Learners break propellers daily, so this one must be cheap; 8,000 a year go into new quadcopters. It turns anticlockwise seen from above at up to 29,500 rpm, takes 0.18 N m and should lift about 16 N. It sits on a flat motor face of 12.4 mm, beyond which the motor's cap slopes down to 3.2 mm lower at a radius of 12.5 mm; a 5 mm stud rises 14 mm from that face and takes an M5 lock nut 6.2 mm high, the craft's body begins 68.8 mm from the axis, and the next propeller's axis is 145 mm away.

Low price and daily breakage point to a one-piece moulding, and polycarbonate is tough enough to bend before it snaps.

The 7 mm hub leaves the nut its full height on the stud. Three blades reach a radius of 64.8 mm, 4 mm short of the body. From 30 to 57 mm out they follow a pitch of about 89 mm.

Blades thicken from 0.9 mm at the tip to 2.1 mm at a radius of 10 mm (2.4 mm measured along the axis), then flare into the hub. At full speed a 0.8 g blade, centred 31 mm out, pulls with 0.0008 × 0.031 × 3,089² = 240 N. That is 12 MPa over the blade's 20 mm² at a radius of 10 mm. Bending from thrust comes on top and is to be tested.

Trailing edges are 0.5 mm thick so that the mould fills. Underneath, the blade roots are cut back, so only the hub touches the motor's face.

CAD program (FreeCAD, mm):

```python
"""Propeller CCW."""

import math
import FreeCAD as App
import Part
from FreeCAD import Vector

HUB_D, HUB_H, HUB_BORE, BLADES, CAMBER = 12.8, 7, 5.1, 3, 0.05
TRAILING_EDGE = 0.5
BLADE_Z, HUB_PARTING = 2.7, 1.2
ROOT_RELIEF = (3, 1)  # run and drop: the blades' roots stay off the bell, so that the hub sits on its flat face
BLADE = [  # radius, trailing edge, leading edge, rise between them, thickness along z; the root flares into the hub
    (4, -4.3, 4.5, 2.6, 4.2), (6.8, -4, 4.4, 4, 3.2), (10, -4.4, 5.3, 5.5, 2.4), (15, -5.2, 6.8, 6.8, 1.9), (22, -5.5, 7.7, 7.3, 1.6), (30, -4.9, 7.7, 5.9, 1.3), (40, -3.8, 7.1, 3.9, 1.1),
    (50, -2.9, 6.1, 2.6, 1), (57, -2.7, 5.1, 1.9, 0.9), (61, -2.8, 4.2, 1.6, 0.9), (63.3, -2.9, 2.7, 1.2, 0.9), (64.7, -2.9, 0, 0.6, 0.9)]
DRAFT = 1


def lean(height, angle=DRAFT):
    return height * math.tan(math.radians(angle))


def turned(profile):
    """The face of a turned piece in (radius, z)."""
    points = [Vector(r, 0, z) for r, z in profile]
    return Part.Face(Part.makePolygon(points + points[:1]))


def blade_line(row, t):
    """The camber line of a blade section: (y, z) at t from the trailing edge (0) to the leading edge (1)."""
    _, trailing, leading, rise, _ = row
    return trailing + t * (leading - trailing), BLADE_Z + rise * (t - 0.5) + 4 * CAMBER * (leading - trailing) * t * (1 - t)


def blade_section(row):
    thickness = [(0, 0), (0.08, 0.75), (0.4, 1), (0.72, 1), (0.9, 0.75), (0.975, 0.1)]  # share of the full thickness over the trailing edge's
    radius, trailing, leading, rise, full = row
    edge = TRAILING_EDGE / math.cos(math.atan(rise / (leading - trailing) + 4 * CAMBER))

    def skin(way):
        return [Vector(radius, *blade_line(row, t)) + Vector(0, 0, way * (edge + share * (full - edge)) / 2) for t, share in thickness]

    points = skin(1) + [Vector(radius, *blade_line(row, 1))] + skin(-1)[::-1]
    steps = [t for t, _ in thickness[:-1]] + [0.99, 1.05]
    curve = Part.BSplineCurve()
    curve.interpolate(Points=points, Parameters=steps + [2 * steps[-1] - s for s in steps[-2::-1]])
    return Part.Wire([curve.toShape(), Part.LineSegment(points[-1], points[0]).toShape()])


def make_propeller_ccw():
    blade = Part.makeLoft([blade_section(row) for row in BLADE], True, False, False, 8)
    bore, rim = HUB_BORE / 2, HUB_D / 2
    profile = turned([(bore, 0), (rim - lean(HUB_PARTING), 0), (rim, HUB_PARTING), (rim - lean(HUB_H - HUB_PARTING, 0.6), HUB_H), (bore + lean(HUB_H, 0.6), HUB_H)])
    hub = profile.revolve(Vector(0, 0, 0), Vector(0, 0, 1), 360)
    blades = [blade.rotated(Vector(0, 0, 0), Vector(0, 0, 1), i * 360 / BLADES) for i in range(BLADES)]
    propeller = hub.multiFuse(blades).removeSplitter()
    seat, (run_out, drop) = rim - lean(HUB_PARTING), ROOT_RELIEF
    relief = Part.makeCone(seat + run_out, seat, drop, Vector(0, 0, -drop))
    return propeller.cut(relief).removeSplitter()


result = make_propeller_ccw()
Part.show(result)
```
